A floor jack's hand pump can be worked from any side because its lever's fulcrum is carried round the pump. This part carries it. Datums: the upright pump axis and the flat pad that the part rests on.

- It turns by hand on a fixed steel journal of 29.8 mm. A 35 mm head over the journal, starting 20.3 mm above the pad, keeps the part down.
- The head and the hexagon on it go up to 29 mm, and must stay clear.
- Fulcrum link: a tongue 11 mm wide with an eye of 7.5 mm radius. It swings 7 degrees each way on a hardened dowel, 8 m6 × 20 mm, centred 26 mm from the axis and 28 mm above the pad. The dowel is fixed in this part.
- The link pulls up with 5.9 kN at each stroke.
- Room: 40 mm from the axis, all round. From 30 mm above the pad, the lever's two cheeks pass beside the fork, 20.5 mm apart. From 9 mm above the dowel's centre, the link is 20 mm wide.
- Damp garages; 50,000 a year.

The pull acts 26 mm off the axis, so it lifts the part and also tips it with 5.9 × 26 = 153 Nm. A ring 20 mm high on the journal takes the tipping, and the head above takes the lift. The bore is 30 mm, the outside 43 mm, and 0.3 mm of play under the head lets it turn.

On one side a fork rises past the ring to the dowel. Its back face is 18.5 mm from the axis, 1 mm clear of the head. The slot is 12 mm wide for the 11 mm tongue, which leaves two cheeks of 4 mm. Beside the dowel they carry about 95 MPa. The slot's floor is level with the ring's top, 0.5 mm under the link's eye. The dowel's hole is reamed to 7.97 mm, so the dowel presses in.

Ring and fork in one piece suit a drop forging in C45, parted on its middle plane with 3° of draft. Both faces, the bore and the fork are then milled. Powder coat covers the outside.

The part in CadQuery (millimetres):

```python
"""Swivel collar. The pump axis is z, the pad lies at z = 51 (PAD_W), and the fork stands towards -x."""

from math import acos, atan2, cos, degrees, dist, radians, sin, tan
import cadquery as cq

RIVET_D = 8
PAD_W = 51
JOURNAL_D = 30
BARREL_HEAD = 35
COLLAR_D, COLLAR_H, POST_W, POST_FRONT, FORGE_DRAFT = 43, 20, 20, -27, 3
FOOT, FOOT_R, FOOT_W = (-26, 79), 8, 11  # the fulcrum link's lower pin; a radius 0.5 over the link's eye and 0.5 under the fork's; the link's tongue


def polar(origin, length, angle):
    return origin[0] + length * cos(radians(angle)), origin[1] + length * sin(radians(angle))


def eye_plate(plane, outline, *eyes):
    """The hull of a few points and of round eyes (centre, radius), with true arcs."""
    rims = [(p, 0) for p in outline] + list(eyes)
    middle = [sum(p[i] for p, _ in rims) / len(rims) for i in (0, 1)]
    rims.sort(key=lambda e: atan2(e[0][1] - middle[1], e[0][0] - middle[0]))
    following = rims[1:] + rims[:1]
    outs = [
        degrees(atan2(b[1] - a[1], b[0] - a[0]) - acos((ra - rb) / dist(a, b)))
        for (a, ra), (b, rb) in zip(rims, following)
    ]
    plate = plane.moveTo(*polar(*rims[0], outs[0]))
    for (centre, radius), start, end in zip(following, outs, outs[1:] + outs[:1]):
        plate = plate.lineTo(*polar(centre, radius, start))
        if radius:
            halfway = start + (end - start) % 360 / 2
            plate = plate.threePointArc(polar(centre, radius, halfway), polar(centre, radius, end))
    return plate.close()


STOCK = 2  # forged on above and below, and milled off
COLLAR_TOP = PAD_W + COLLAR_H
FORK_REAR, FORK_SLOT, DOWEL_HOLE = -BARREL_HEAD / 2 - 1, FOOT_W + 1, RIVET_D - 0.03  # a bought dowel is pressed into holes of the undersize reamer


def collar_forging():
    """Parted on y = 0."""
    r, draft = COLLAR_D / 2, tan(radians(FORGE_DRAFT))
    body = eye_plate(
        cq.Workplane("XY", origin=(0, 0, PAD_W - 2 * STOCK)),
        [(POST_FRONT, POST_W / 2), (POST_FRONT - POST_W / 2 * draft, 0), (POST_FRONT, -POST_W / 2)],
        ((0, 0), r),
    ).extrude(COLLAR_H + 4 * STOCK)
    drafted = (
        cq.Workplane("XZ")
        .center(0, PAD_W + COLLAR_H / 2)
        .rect(2 * COLLAR_D, COLLAR_H + 2 * STOCK)
        .extrude(COLLAR_D, both=True, taper=FORGE_DRAFT)
    )
    # the boss for the link's pin
    boss = eye_plate(
        cq.Workplane("XZ"),
        [(POST_FRONT + 1, COLLAR_TOP - FOOT_R), (FORK_REAR + 2, COLLAR_TOP - FOOT_R)],
        (FOOT, FOOT_R + 0.5),
    ).extrude(POST_W / 2, both=True, taper=FORGE_DRAFT)
    return body.intersect(drafted).union(boss)


base = cq.Workplane("XY", origin=(0, 0, PAD_W))
top = cq.Workplane("XY", origin=(0, 0, COLLAR_TOP))

fork = top.center(FORK_REAR - COLLAR_D / 2, 0).rect(COLLAR_D, POST_W).extrude(COLLAR_H)
slot = top.rect(2 * COLLAR_D, FORK_SLOT).extrude(COLLAR_H)

result = (
    collar_forging()
    .cut(base.rect(4 * COLLAR_D, 4 * COLLAR_D).extrude(-COLLAR_H))
    .cut(top.rect(2 * COLLAR_D, 2 * COLLAR_D).extrude(COLLAR_H).cut(fork))
    .cut(slot)
    .cut(top.circle(JOURNAL_D / 2).extrude(-COLLAR_H))
    .cut(cq.Workplane("XZ").center(*FOOT).circle(DOWEL_HOLE / 2).extrude(POST_W, both=True))
)
```
